Each spray gun hangs from a round rod that operators raise, lower and turn by hand. This part grips the rod on the moving arm.

- Datum: the rod's axis and the arm's top face; y is the direction of travel.
- Rod: 15.96 mm in diameter, vertical, passing through a 17 mm hole in the arm.
- Arm: 70 mm wide along y, with M6 threads at x ±14, y −21.
- Operators free and lock the rod from the side, with one hex key.
- Rod and gun weigh about 2.1 kg. An emergency stop puts 35 N m on the grip, in either direction along y.
- Static charge must pass from rod to arm.
- Coating mist, wiped off with cleaner.
- Four a machine, 120 a year.

A slit block does the gripping and the guiding in one piece. It is milled from aluminium 6061, 48 × 62 × 22 mm, which fits within the arm's width and adds little moving mass. It stays bare, because a coating would insulate the rod.

The bore is reamed to 16 mm, only 0.04 mm over the rod, so the slit has little play to close. The slit is 2 mm wide and runs from the bore to one end. An M6 screw crosses it 20 mm from the rod's axis, through a clearance hole on one side into a thread on the other.

Both fixing screws sit behind the bore, away from the slit, so they do not hold the jaws open. The worst tipping is about the near edge, 10 mm from those screws: 35 N m / 0.010 m gives 3.5 kN, or 1.75 kN for each M6 screw, which its preload covers.

The part in CadQuery (millimetres):

```python
"""Rod clamp."""

import cadquery as cq

CLEAR = {3: 3.4, 4: 4.5, 5: 5.5, 6: 6.6, 8: 9, 10: 11, 12: 13.5}
ROD_BORE = 16
ROD_CLAMP, ROD_CLAMP_SCREWS, ROD_PINCH_Y, SLIT = (48, 62, 22), [(-14, -21), (14, -21)], 20, 2
ROD_CLAMP_R = 3

w, length, h = ROD_CLAMP

pinch = cq.Workplane("YZ", origin=(0, ROD_PINCH_Y, h / 2))
pinch_clearance = pinch.circle(CLEAR[6] / 2).extrude(w / 2)
pinch_thread = pinch.circle(6 / 2).extrude(-w / 2)
slit = cq.Workplane("XY").box(SLIT, length / 2, h, centered=(True, False, False))

result = (
    cq.Workplane("XY")
    .box(w, length, h, centered=(True, True, False))
    .edges("|Z")
    .fillet(ROD_CLAMP_R)
    .faces(">Z")
    .workplane(origin=(0, 0, 0))
    .hole(ROD_BORE)
    .pushPoints(ROD_CLAMP_SCREWS)
    .hole(CLEAR[6])
    .cut(pinch_clearance)
    .cut(pinch_thread)
    .cut(slit)
)
```
